- End plate of a sealed gripper housing on a robot arm. It goes on last, once the cables are plugged in.
- Datum: the housing's rear edge, on its long axis.
- The housing is 66 mm square outside with 0.8 mm edge chamfers and 5 mm walls.
- M3 threads, 8 mm deep, lie in its four corners at ±28.5, ±28.5.
- Inside, four cable sockets, 10 mm across on a 22 mm circle, end 3 mm short of the rear edge. Angled plugs lead the cables off sideways; their slack is folded in behind the sockets and needs at least 6 mm.
- Screw heads must not stand out behind.
- IP65 with sealant, knocks from behind.
- Annual need: 100.

The cables need more depth than the housing offers, and the end plate can supply it. I mill it from 7 mm of 6061, with the housing's 66 mm outline.

A pocket 44 mm across and 4 mm deep in the inner face adds to the 3 mm already there, so the folded slack has 7 mm. Behind it 3 mm of plate remain to take knocks. The pocket ends well inside the walls, whose full 5 mm then carry the sealant.

At each corner the outside is notched down to a 2 mm land. The M3 screw bears there, and its 3 mm head stays below the back face. An 8 mm screw so reaches 6 mm into the thread. The notches are open to the outside, which lets a mill cut them in one pass and water run out.

The model, in FreeCAD:

```python
"""Box back. z runs forward on the housing's long axis, and the housing's rear edge lies at z = -159."""

import FreeCAD as App
import Part
from FreeCAD import Vector

CLEARANCE = {2.5: 2.9, 3: 3.4, 4: 4.5, 5: 5.5, 6: 6.6}
BOX_W = 66
BOX_Z = (-159, 22)
BOX_CORNER = 28.5
BOX_BACK_T = 7


def prism(corners, z0, z1, radius=0):
    """A closed polygon extruded between two heights, its corners rounded if a radius is given."""
    low, high = min(z0, z1), max(z0, z1)
    points = [Vector(x, y, low) for x, y in corners]
    solid = Part.Face(Part.makePolygon(points + points[:1])).extrude(Vector(0, 0, high - low))
    if radius:
        upright = [e for e in solid.Edges if e.BoundBox.ZLength > (high - low) / 2]
        solid = solid.makeFillet(radius, upright)
    return solid


BOX_CORNERS = [(x * BOX_CORNER, y * BOX_CORNER) for x in (-1, 1) for y in (-1, 1)]


def octagon(half, cut):
    return [(sx * a, sy * b) for sx, sy, order in ((1, -1, 1), (1, 1, -1), (-1, 1, 1), (-1, -1, -1)) for a, b in ((half - cut, half), (half, half - cut))[::order]]


BOX_OUTSIDE = octagon(BOX_W / 2, 0.8)


def box_end(z0, z1, land):
    """An end plate of the box, notched from z1 at its corners down to the land that the screws bear on."""
    plate = prism(BOX_OUTSIDE, z0, z1)
    near, far = BOX_CORNER - 3.8, BOX_CORNER * 1.5
    notch = prism([(near, near), (far, near), (far, far), (near, far)], land, z1, 3)
    notches = [notch.rotated(Vector(0, 0, 0), Vector(0, 0, 1), angle) for angle in (0, 90, 180, 270)]
    holes = [Part.makeCylinder(CLEARANCE[3] / 2, abs(z1 - z0), Vector(x, y, min(z0, z1))) for x, y in BOX_CORNERS]
    for tool in notches + holes:
        plate = plate.cut(tool)
    return plate


back = box_end(BOX_Z[0], BOX_Z[0] - BOX_BACK_T, BOX_Z[0] - 2)
back = back.cut(prism(octagon(22, 4), BOX_Z[0], BOX_Z[0] + 3 - BOX_BACK_T, 5))  # room for the cables' folded slack

result = back.removeSplitter()
Part.show(result)
```
